- Strains brake air entering a chamber, and lifts off its seat when clogged.
- Datum: seat plane, depth measured inwards.
- Seat: a ring 20.5 to 22 mm across, round a 16 mm inlet.
- Chamber: 29.1 mm across at the seat, slightly wider below. Air leaves sideways, 13 mm deep.
- Spring: 44 N, 18.8 mm inside diameter, on a loose ring of 24 mm outside and 18.6 mm inside diameter that needs centring.
- A fixed stop lies 31 mm deep. Lift at least 1.5 mm, starting at 0.5 to 2 bar.
- Carries a rubber return valve: rim 13 mm, 3 mm stem, barbed for a 2 mm floor; the valve lies inside.
- Must hold back dirt of 0.2 mm. -40 to +80 °C.
- 100,000 a year.

Dirt should leave with the basket, so air enters at the open top and goes out through the sides. The strainer is a sleeve of 160 micron stainless mesh, with a PA6 cage moulded over it. The mesh is embedded 1 mm at both ends, and four ribs leave about 8 cm² of window.

The rim is 23 mm across and covers the seat. Pressure on 20.5 mm acts on 330 mm², so 44 N gives way at 1.3 bar. The basket is 28 mm long and has 3 mm to travel.

Four skids reach to a 14.2 mm radius, 0.35 mm from the chamber wall. They guide the lift, centre the loose ring between them and leave the air free to pass. The cage stays within 18.2 mm, inside ring and spring.

The floor has about 70 mm² of vents under the valve. The ribs run on below it as feet, so the vents stay clear of the stop. Taper lets the core draw out.

The model, in CadQuery:

```python
"""Filter basket."""

import cadquery as cq

BASKET_L, BASKET_DEPTH, BASKET_R, BASKET_TIP_R, BASKET_WALL, MESH_T = 28, 23.5, 7.6, 6.9, 1.2, 0.3
RIM_R, RIM_T, SKID_R, SKID_W, SKID_L, BASKET_RIBS = 11.5, 2, 14.2, 2, 6, 4
VENT_R = (2.6, 5.9)
SPOKE_W = 1.2
STEM_R = 1.5


def basket_cone(wall, top, bottom):
    """The room inside the basket, grown by wall, between two depths below its rim."""
    r = [BASKET_R + wall - (BASKET_R - BASKET_TIP_R) * depth / BASKET_L for depth in (top, bottom)]
    return (
        cq.Workplane("XZ")
        .polyline([(0, -top), (0, -bottom), (r[1], -bottom), (r[0], -top)])
        .close()
        .revolve(360, (0, 0, 0), (0, 1, 0))
    )


def make_filter_mesh():
    mesh = basket_cone(MESH_T, RIM_T / 2, BASKET_DEPTH + RIM_T / 2)
    return mesh.cut(basket_cone(0, 0, BASKET_L))


ribs = (
    cq.Workplane("XY")
    .polarArray(VENT_R[1], 45, 360, BASKET_RIBS)
    .rect(RIM_R - VENT_R[1], RIM_T, centered=(False, True))
    .extrude(-BASKET_L, taper=0.6)
)
vents = (
    cq.Sketch()
    .circle(VENT_R[1] - 0.05)
    .circle(VENT_R[0], mode="s")
    .parray(RIM_R / 2, 45, 360, BASKET_RIBS)
    .rect(RIM_R, SPOKE_W, mode="s")
    .reset()
    .circle(STEM_R)
)
rim = (
    cq.Sketch()
    .circle(RIM_R)
    .parray(SKID_R / 2, 45, 360, BASKET_RIBS)
    .slot(SKID_R - SKID_W, SKID_W)
    .reset()
    .clean()
)
# guide it in the chamber, and centre the seat ring
skid = cq.Solid.makeCone(SKID_W / 2, SKID_W / 2 - 0.1, SKID_L, dir=cq.Vector(0, 0, -1))
skids = (
    cq.Workplane("XY")
    .polarArray(SKID_R - SKID_W / 2, 45, 360, BASKET_RIBS)
    .eachpoint(lambda loc: skid.moved(loc))
)

basket = (
    ribs.intersect(basket_cone(MESH_T + BASKET_WALL, 0, BASKET_L))
    .union(basket_cone(MESH_T, BASKET_DEPTH, BASKET_DEPTH + RIM_T))
    .union(cq.Workplane("XY").placeSketch(rim).extrude(-RIM_T))
    .union(skids)
    .cut(basket_cone(0, 0, BASKET_DEPTH))
    .cut(make_filter_mesh())
    .cut(cq.Workplane("XY", origin=(0, 0, -BASKET_DEPTH)).placeSketch(vents).extrude(-RIM_T))
)

result = basket
```
